A 136 g quadcopter lands on two skids, and this one stands on its left and also carries the video antenna. From the floor under the craft's centre (x left, y rearward), the flat belly is at z 65, and under the two left arms, which run at 45° to x, it offers a hole for a 1.4 x 5 mm screw with a 2.7 mm head at 36 mm from the centre and a 1.7 mm locating hole, 3.6 mm deep, at 46 mm. The antenna's holder meets the skid on a face at x 36.2, y 36.8, z 35, square to x, with a screw of the same size entering from outside and needing 3 mm of its length beyond that face; landings reach 2 m/s (0.27 J), sometimes on one skid alone, on floors or short grass, and 100,000 are needed a year.

A landing has to be absorbed rather than resisted, so the skid is one springy loop moulded in polypropylene. The rod is an oval of 4.6 x 3.6 mm. The legs lean outward from the belly to x 39.3, which widens the stance and lets them flex.

The rod arches between two flat heels at y ±28, so the craft stands on the heels and not on a moulding's uncertain middle. Toward the belly each leg turns to lie along its arm and grows to 15.6 x 4 mm, where bending is greatest.

Each root has a 1.6 mm peg for location and one screw. The head is sunk to 1.4 mm below the belly, which leaves 3.6 mm of thread in the body.

A 5.4 mm eye on the rear leg takes the antenna holder. Its screw seat lies 2 mm behind the joint face, so 3 mm of the screw stands out.

The part in FreeCAD (millimetres):

```python
"""Left skid."""

import math
import FreeCAD as App
import Part
from FreeCAD import Vector

SEAM = 76  # above the floor
DRAFT = 1  # degrees, on the pegs, the eye and the cores of the screw holes, so that they leave the mould
BELLY = -11
CLEAR = 1.6
WELL = 3.1
PEG_D = 1.6
SKID_X, SKID_Y, SKID_ROD, SKID_ROD_Z, SKID_CORNER = 39.3, 37.3, (2.3, 1.8), 2.4, 4.5
SKID_ARCH, HEEL_Y, HEEL_L, HEEL_H = 1.3, 28, 11, 0.9  # the rod arches between two heels
SKID_LEG = [(SKID_ROD_Z + SKID_CORNER, SKID_X, SKID_Y, *SKID_ROD, 0), (20, 39.2, 37.2, 2.3, 1.8, 0), (33, 38.9, 36.9, 2.35, 1.8, 4), (40, 38.3, 36.3, 2.55, 1.8, 14), (45, 37.1, 35.4, 3, 1.85, 27),
            (50, 35.2, 34.1, 4, 1.9, 38), (55, 32.8, 32.4, 5.7, 1.95, 44), (60, 30.9, 30.9, 7.3, 2, 45), (SEAM + BELLY, 30.3, 30.3, 7.8, 2, 45)]
SKID_SCREW_X, SKID_PEG_X, SKID_PAD, SKID_PAD_L, SKID_SEAT = 36, 46, (5.4, 2.6), 13, 1.4
ANTENNA_AT = (30.2, 36.8, 35)
EYE_D, EYE_X, EYE_SEAT = 5.4, (36.2, 41.6), 2


def peg(d, root, tip):
    """A round boss or core pin along z, d across at its tip and drafted toward its root."""
    grow = abs(tip - root) * math.tan(math.radians(DRAFT))
    return Part.makeCone(d / 2 + grow, d / 2, abs(tip - root), Vector(0, 0, root), Vector(0, 0, tip - root))


def between(rows, x):
    """The row at x, on smooth curves through the given rows."""
    k = min(max(sum(row[0] <= x for row in rows) - 1, 0), len(rows) - 2)
    a, b, before, after = rows[k], rows[k + 1], rows[max(k - 1, 0)], rows[min(k + 2, len(rows) - 1)]
    h = b[0] - a[0]
    t = (x - a[0]) / h
    return [(1 + 2 * t) * (1 - t) ** 2 * p + t * t * (3 - 2 * t) * q + t * (1 - t) ** 2 * h * (q - o) / (b[0] - before[0]) + t * t * (t - 1) * h * (r - p) / (after[0] - a[0])
            for o, p, q, r in zip(before[1:], a[1:], b[1:], after[1:])]


def upright(face, z0, z1):
    """A flat outline as a solid from z0 to z1."""
    return face.translated(Vector(0, 0, z0)).extrude(Vector(0, 0, z1 - z0))


def stadium(size):
    r = size[1] / 2
    s = size[0] / 2 - r
    return Part.Face(Part.Wire([
        Part.LineSegment(Vector(-s, -r, 0), Vector(s, -r, 0)).toShape(),
        Part.Arc(Vector(s, -r, 0), Vector(s + r, 0, 0), Vector(s, r, 0)).toShape(),
        Part.LineSegment(Vector(s, r, 0), Vector(-s, r, 0)).toShape(),
        Part.Arc(Vector(-s, r, 0), Vector(-s - r, 0, 0), Vector(-s, -r, 0)).toShape(),
    ]))


def leg_rows():
    low, high = SKID_LEG[0][0], SKID_LEG[-1][0]
    return [(z, *between(SKID_LEG, z)) for z in (low + (high - low) * k / 28 for k in range(29))]


def ellipse(spot, x_dir, z_dir, a, b):
    """An elliptic section square to z_dir, with its half width a along x_dir."""
    return Part.Wire(Part.Ellipse(spot + x_dir * a, spot + z_dir.cross(x_dir) * b, spot).toShape())


def on_diagonal(shape, x):
    """The shape moved out by x along the diagonal between x and y."""
    return shape.translated(Vector(x, 0, 0)).rotated(Vector(0, 0, 0), Vector(0, 0, 1), 45)


def at_antenna(shape):
    """The shape turned from z to x, at the height of the eye."""
    return shape.rotated(Vector(0, 0, 0), Vector(0, 1, 0), 90).translated(Vector(0, *ANTENNA_AT[1:]))


eye = True

wide, thick = SKID_ROD
frames, straight = [], SKID_Y - SKID_CORNER
for y in (straight * k / 20 for k in range(20)):
    arch = SKID_ARCH * math.cos(math.pi / 2 * y / straight) ** 2
    heel = HEEL_H * math.cos(math.pi * min(abs(y - HEEL_Y) / HEEL_L, 0.5)) ** 2
    frames.append(ellipse(Vector(SKID_X, y, SKID_ROD_Z + arch - heel / 2), Vector(1, 0, 0), Vector(0, 1, 0), wide, thick + heel / 2))
for turn in (math.radians(a) for a in (0, 22.5, 45, 67.5)):
    spot = Vector(SKID_X, SKID_Y - SKID_CORNER * (1 - math.sin(turn)), SKID_ROD_Z + SKID_CORNER * (1 - math.cos(turn)))
    frames.append(ellipse(spot, Vector(1, 0, 0), Vector(0, math.cos(turn), math.sin(turn)), wide, thick))
for z, x, y, a, b, turn in leg_rows():
    x_dir = Vector(math.cos(math.radians(turn)), math.sin(math.radians(turn)), 0)
    frames.append(ellipse(Vector(x, y, z), x_dir, Vector(0, 0, 1), a, b))
top = SEAM + BELLY

loop = Part.makeLoft(frames, True, False, False, 8)
loop = loop.cut(Part.makeBox(60, 60, 10, Vector(0, -10, -10)))  # flat heels

pad = upright(stadium((SKID_PAD_L, SKID_PAD[0])), top - SKID_PAD[1], top)
loop = loop.fuse(on_diagonal(pad, SKID_SCREW_X + (SKID_PAD_L - SKID_PAD[0]) / 2)).removeSplitter()
for core in (peg(CLEAR, top + 1, top - SKID_PAD[1]), peg(WELL, top - 10, top - SKID_SEAT)):
    loop = loop.cut(on_diagonal(core, SKID_SCREW_X))
loop = loop.fuse(on_diagonal(peg(PEG_D, top, top + 3), SKID_PEG_X)).removeSplitter()

loop = loop.fuse(loop.mirror(Vector(0, 0, 0), Vector(0, 1, 0))).removeSplitter()

if eye:
    loop = loop.multiFuse([at_antenna(peg(EYE_D, sum(EYE_X) / 2, end)) for end in EYE_X]).removeSplitter()
    for core in (peg(WELL, EYE_X[1] + 1, EYE_X[0] + EYE_SEAT), peg(CLEAR, EYE_X[1], EYE_X[0] - 1)):
        loop = loop.cut(at_antenna(core))

result = loop
Part.show(result)
```
